- Carries a toothed-belt pulley between two bearings and joins it to a motor coupling. Dimensions run from the pulley's middle.
- Pulley: hub 30 mm long, 15 mm bore, 5 mm keyway.
- Bearings: one 6002 against each end of the hub (15 mm bore, 9 mm wide, clearance C3). Their outer rings slide in their seats, so the shaft must keep the bearings and pulley together.
- Coupling hub: 14 mm bore with a 5 mm keyway, from 31.4 to 42.4 mm on the drive side.
- Room: the other side is closed off at 27.5 mm.
- Belt pull 1,200 N at the pulley; torque 9 N m, reversing.
- Open to dust and damp air.
- Yearly need: 600.

The shaft has to hold a stack of pulley and bearings and pass on 9 N m. It is turned from 303 stainless, which machines well and needs no coating in damp air.

The middle is one plain diameter without shoulders, so everything can be fitted from both ends. Circlip grooves at ±24 mm close the stack: half the hub plus one bearing. The bearing seats are ground to 15.01 mm for a press fit, which the C3 clearance allows for.

A 5 mm keyway, 20 long and 3 deep, drives the pulley. Bending is worst there: 1,200 × 39 / 4 = 11,700 N mm on about 259 mm³ is 45 MPa. Beyond the drive-side bearing the shaft steps down to 14 mm for the coupling, with a 12 mm keyway, and ends flush with the coupling hub. The closed end stops at 26.8 mm, 0.7 short of the wall.

The model, in FreeCAD:

```python
"""Drive shaft."""

import FreeCAD as App
import Part
from FreeCAD import Vector

LEAD_IN = 0.5
JOURNAL_OVER = 0.01  # bearings of clearance C3 sit on m5 journals; their outer rings stand still, and slide into H7 bores
BELT_X = 30.5
FORK_GAP = 30
PULLEY_BEARING = (15, 32, 9)  # 6002
PULLEY_CLIP = (14.3, 1.1, 2.2, 3.6)  # DIN 471: groove, its width, ring, lug
KEY_W = 5
KEY_L = 20
KEY_DEEP = 3
JOURNAL_END = FORK_GAP / 2 + PULLEY_BEARING[2]
SHAFT_END = JOURNAL_END + 2.8
STUB_D = 14
CHEEK_SEAM = 0.2
CHEEK_T = BELT_X - (FORK_GAP + CHEEK_SEAM) / 2
BELL_L = 36
GEAR_PLATE_T = 19
GEAR_SHAFT_L = 30
HUB_L = 11
JAW_L = 13
STUB_KEY_L = 12
BELL_AT = FORK_GAP / 2 + CHEEK_T
GEAR_PLATE_AT = BELL_AT + BELL_L
GEAR_AT = GEAR_PLATE_AT + GEAR_PLATE_T
COUPLING_AT = GEAR_AT - GEAR_SHAFT_L - JAW_L - HUB_L
STUB_KEY_AT = COUPLING_AT + HUB_L - 1.5 - STUB_KEY_L / 2


def turned(profile):
    """Revolves a half section of (radius, z) about z."""
    points = [Vector(x, 0, z) for x, z in profile]
    half = Part.Face(Part.makePolygon(points + points[:1]))
    return half.revolve(Vector(0, 0, 0), Vector(0, 0, 1), 360)


def pulley_shaft_profile(driven):
    r, groove = (PULLEY_BEARING[0] + JOURNAL_OVER) / 2, PULLEY_CLIP[0] / 2
    clip = [(r, JOURNAL_END), (groove, JOURNAL_END), (groove, JOURNAL_END + PULLEY_CLIP[1]), (r, JOURNAL_END + PULLEY_CLIP[1]), (r, SHAFT_END - LEAD_IN), (r - LEAD_IN, SHAFT_END)]
    tip = COUPLING_AT + HUB_L
    end = [(STUB_D / 2, SHAFT_END), (STUB_D / 2, tip - LEAD_IN), (STUB_D / 2 - LEAD_IN, tip), (0, tip)] if driven else [clip[-1], (0, SHAFT_END)]
    return [(0, -SHAFT_END)] + [(x, -z) for x, z in clip[::-1]] + clip[:-1] + end


def keyway(d, length, at):
    x, r = d / 2 - KEY_DEEP, KEY_W / 2
    low, high = at - length / 2 + r, at + length / 2 - r
    a, b = Vector(x, -r, low), Vector(x, r, low)
    c, e = Vector(x, r, high), Vector(x, -r, high)
    seat = Part.Wire([
        Part.Arc(a, Vector(x, 0, low - r), b).toShape(),
        Part.LineSegment(b, c).toShape(),
        Part.Arc(c, Vector(x, 0, high + r), e).toShape(),
        Part.LineSegment(e, a).toShape(),
    ])
    return Part.Face(seat)


driven = True

shaft = turned(pulley_shaft_profile(driven))
shaft = shaft.cut(keyway(PULLEY_BEARING[0], KEY_L, 0).extrude(Vector(KEY_W, 0, 0)))
if driven:
    shaft = shaft.cut(keyway(STUB_D, STUB_KEY_L, STUB_KEY_AT).extrude(Vector(KEY_W, 0, 0)))

result = shaft
Part.show(result)
```
